Inside each finger of an android's hand, a small coupling rod makes the second joint curl as far as the first. Please design that rod.

It runs between two hinge pins of 1.5 mm, parallel to each other and 44.49 mm apart. It lies in a slot 1.7 mm wide through the nylon finger segment, and there is room for a radius of 1.8 mm about each pin. The pins turn in it through up to 80° as the finger curls.

When the servo stalls with the finger half curled and its tip blocked, the rod sees about 180 N, as a pull in one direction and a push in the other. It is hidden, runs dry, and can't be reached once the finger is pinned together. Quantity: 320 a year.

The push decides the thickness. In stainless steel, a strip 2.4 mm wide and 1.21 mm thick has a least second moment of 0.354 mm⁴. Over 44.5 mm with hinged ends it buckles at about 340 N, against the 180 N asked. At 0.9 mm it would buckle at about 140 N and fail. 1.21 mm also leaves about 0.25 mm a side in the slot.

The ends widen to eyes of 3.4 mm, just inside the room given. Beside a 1.55 mm hole that leaves 0.92 mm of metal each way, so the pull makes 180 / (2 × 0.92 × 1.21) = 81 MPa. Type 304 yields at a bit over 200 MPa and needs no coating in a dry joint.

The outline is laser-cut from sheet. The holes are drilled in a jig, because their pitch sets how closely the two joints agree, and 0.05 mm of play is all I allow on the pins. Tumbling takes off the burrs that would scrape the nylon.

The model, in CadQuery:

```python
"""Long finger link."""

import math
import cadquery as cq

Y = cq.Vector(0, 1, 0)
Z = cq.Vector(0, 0, 1)
PHALANGES = (45, 25, 20)
RANGE = {"curl": (0, 80)}
LINK_ARM = 3.5
LINK_PIN = 1.5
LINK_FIT = 0.05
LINK_EYE = 3.4
LINK_W = 2.4
LINK_SHEET = 1.21


def link_pins(length):
    """A link runs through a segment of this length, from behind the joint above to before the joint below: its pins, from those joints. At half curl it is square to both arms."""
    slant, half = math.asin(2 * LINK_ARM / length), math.radians(RANGE["curl"][1] / 2)
    return [Y * (LINK_ARM * math.cos(angle - slant)) + Z * (LINK_ARM * math.sin(angle - slant)) for angle in (-half, math.pi + half)]


def link_length(length):
    upper, lower = link_pins(length)
    return (lower - Z * length - upper).Length


def link_blank(length, thick):
    span = link_length(length)
    return (
        cq.Workplane("XY")
        .center(span / 2, 0)
        .rect(span, LINK_W)
        .extrude(thick)
        .pushPoints([(-span / 2, 0), (span / 2, 0)])
        .circle(LINK_EYE / 2)
        .extrude(thick)
    )


length = PHALANGES[0]
thick = LINK_SHEET
blank = link_blank(length, thick)

result = (
    blank.faces(">Z")
    .workplane(origin=(0, 0, 0))
    .pushPoints([(0, 0), (link_length(length), 0)])
    .hole(LINK_PIN + LINK_FIT)
)
```
